Design the foot of a tilting rotary table: it joins two pedestals and bolts to the machine's table. We need 300 a year.

Datum: table surface under the spindle axis, x along the tilt axis. Both pedestals stand at z = 25. The right one (x 104 to 226, y ±93) has M10 threads at x 117 and 213, y ±58, and 10 mm pins at (117, −30) and (213, 30). The left one (x −148 to −108) has M10 threads at x −127, y ±30 and ±72. A motor case fills x below −148, and x below −108 where y is below −98. A second one overhangs the rear edge from z = 51 up, where x is over 97 and y below −107.

Tables have 14 mm T-slots, 63, 100 or 125 mm apart, for M12 bolts; two 14 mm guide blocks (M6) align it to one. Cuts press with 3,920 N and twist with 500 N m, in coolant. A crane lifts the 106 kg unit by it.

The foot must tie both pedestals into one stiff piece and fit three T-slot spacings. It is sand cast in GJL-300 iron, which damps chatter, then milled and drilled. It is 25 mm thick; 15 mm pockets underneath lighten it and leave a 10 mm roof on ribs.

The 14 mm keyway is 5 mm deep and runs along a rib over 32 mm wide at y = 8, midway between the front and rear edges. Four slots, 14 mm wide and 45 mm long, start at those edges, so that bolts reach T-slots 100 to 126 mm either side of the keyway. Their inner ends are round, with a 7 mm radius, as an end mill can't cut them square. The radius is centred 100 mm from the keyway, so an M12 bolt still reaches that far.

Eight M10 screws come from below; their heads sit in 11 mm deep counterbores and clear the machine table. Two reamed 10 mm holes place the right pedestal. The rear left corner is cut away round the motor case. Four M10 threads in the top take lifting eyes.

The part in FreeCAD (millimetres):

```python
"""Base."""

import math

import FreeCAD as App
import Part
from FreeCAD import Vector

PITCH = {3: 0.5, 4: 0.7, 5: 0.8, 6: 1, 8: 1.25, 10: 1.5, 13.16: 1.337, 18: 1.5}
TAP_DRILL = {3: 2.5, 4: 3.3, 5: 4.2, 6: 5, 8: 6.8, 10: 8.5, 13.16: 11.8, 18: 16.5}
UP, DOWN = Vector(0, 0, 1), Vector(0, 0, -1)

BASE_HEIGHT, TILT_WHEEL_X, SUPPORT_X = 25, 154, -108
BASE_REAR = -130
BASE_FRONT = 146
BASE_PARTING = 16
BASE_OUTLINE = [(-146, -95), (-104, -95), (-104, BASE_REAR - 4), (226, BASE_REAR - 4), (226, BASE_FRONT + 4), (-146, BASE_FRONT + 4)]  # as cast
KEYWAY_Y = (BASE_FRONT + BASE_REAR) / 2
BOLT_SLOT, BASE_SLOTS = (14, 45), [(-95, BASE_FRONT), (185, BASE_FRONT), (28, BASE_REAR), (78, BASE_REAR)]  # M12 bolts in ISO 299 T-slots 50, 63, 100 or 125 apart
BASE_POCKETS = [(-94, -98, 86, 90), (2, -72, 96, 64), (134, -112, 62, 104), (-80, 24, 72, 84), (2, 24, 96, 104), (134, 24, 62, 66)]  # corner and size, underneath
BASE_POCKET_DEPTH = 15
GUIDE = (25, 14, 10)  # guide block 14 h7 for a T-slot 14, half of it in the keyway
DRAFT = 1.2
DOWEL = (10, 32)

HOUSING_FEET = [(TILT_WHEEL_X + z, x) for x in (-58, 58) for z in (-37, 59)]
HOUSING_DOWELS = [(TILT_WHEEL_X - 37, -30), (TILT_WHEEL_X + 59, 30)]
SUPPORT_FEET = [(SUPPORT_X - 19, y) for y in (-72, -30, 30, 72)]
LIFTING_TAPS = [(-60, 124), (125, 124), (-76, -112), (53, -112)]  # for eye bolts DIN 580 M10, 30 or more from any wall
GUIDE_TAPS = [(-110, KEYWAY_Y), (190, KEYWAY_Y)]


def drill(points, z, direction, d, depth, kind="drill", sink=(0, 0)):
    """The cylinders to cut for a pattern of holes that start at height z."""
    tools = []
    for x, y in points:
        start = Vector(x, y, z)
        tools.append(Part.makeCylinder(d / 2, depth, start, direction))
        if kind == "tap":
            tools.append(Part.makeCylinder(TAP_DRILL[d] / 2, depth + 2 * PITCH[d], start, direction))
        if sink[0]:
            tools.append(Part.makeCylinder(sink[0] / 2, sink[1], start, direction))
    return tools


def section(outline, radius, z, inset):
    """A square-cornered, counter-clockwise outline at height z, its corners rounded, then drawn in by inset."""
    points = [Vector(x, y, z) for x, y in outline]
    arcs = []
    for before, point, after in zip(points[-1:] + points[:-1], points, points[1:] + points[:1]):
        u = (before - point).normalize()
        v = (after - point).normalize()
        centre = point + (u + v) * radius
        r = radius - inset if v.cross(u).z > 0 else radius + inset
        arcs.append((centre - v * r, centre - (u + v) * (r / math.sqrt(2)), centre - u * r))
    edges = []
    for arc, following in zip(arcs, arcs[1:] + arcs[:1]):
        edges.append(Part.Arc(*arc).toShape())
        edges.append(Part.makeLine(arc[2], following[0]))
    return Part.Wire(edges)


def drafted(outline, radius, parting, heights, taper=DRAFT):
    """An outline on the parting, drawn in with the distance from it."""
    slope = math.tan(math.radians(taper))
    return Part.makeLoft([section(outline, radius, z, abs(z - parting) * slope) for z in heights], True, True)


def pocket(x, y, length, width):
    outline = [(x, y), (x + length, y), (x + length, y + width), (x, y + width)]
    shape = drafted(outline, 12, -3, (-3, BASE_POCKET_DEPTH), taper=5)
    return shape.makeFillet(4, [e for e in shape.Edges if e.CenterOfMass.z > BASE_POCKET_DEPTH - 0.1])


def slot(x, y):
    """A bolt slot with round ends, as an end mill cuts it; it reaches equally far in and out from the edge at (x, y)."""
    r = BOLT_SLOT[0] / 2
    straight = BOLT_SLOT[1] - r
    a, b, c, d = [Vector(x + u, y + v, 0) for u, v in ((r, -straight), (r, straight), (-r, straight), (-r, -straight))]
    outline = Part.Wire([
        Part.makeLine(a, b),
        Part.Arc(b, Vector(x, y + BOLT_SLOT[1], 0), c).toShape(),
        Part.makeLine(c, d),
        Part.Arc(d, Vector(x, y - BOLT_SLOT[1], 0), a).toShape(),
    ])
    return Part.Face(outline).extrude(Vector(0, 0, BASE_HEIGHT))


def raw_base():
    base = drafted(BASE_OUTLINE, 4, BASE_PARTING, (-3, BASE_PARTING, BASE_HEIGHT + 3))
    base = base.common(Part.makeBox(600, BASE_FRONT - BASE_REAR, BASE_HEIGHT, Vector(-300, BASE_REAR, 0)))
    return base.cut([pocket(*p) for p in BASE_POCKETS])


base = raw_base()
base = base.cut(Part.makeBox(600, GUIDE[1], GUIDE[2], Vector(-300, KEYWAY_Y - GUIDE[1] / 2, -GUIDE[2] / 2)))
base = base.cut([slot(*s) for s in BASE_SLOTS])
base = base.cut(
    drill(HOUSING_FEET + SUPPORT_FEET, 0, UP, 11, BASE_HEIGHT, sink=(18, 11))
    + drill(HOUSING_DOWELS, BASE_HEIGHT, DOWN, DOWEL[0], DOWEL[1] / 2, "ream")
    + drill(GUIDE_TAPS, GUIDE[2] / 2, UP, 6, 11, "tap")
    + drill(LIFTING_TAPS, BASE_HEIGHT, DOWN, 10, 18, "tap")
)

result = base.removeSplitter()
Part.show(result)
```
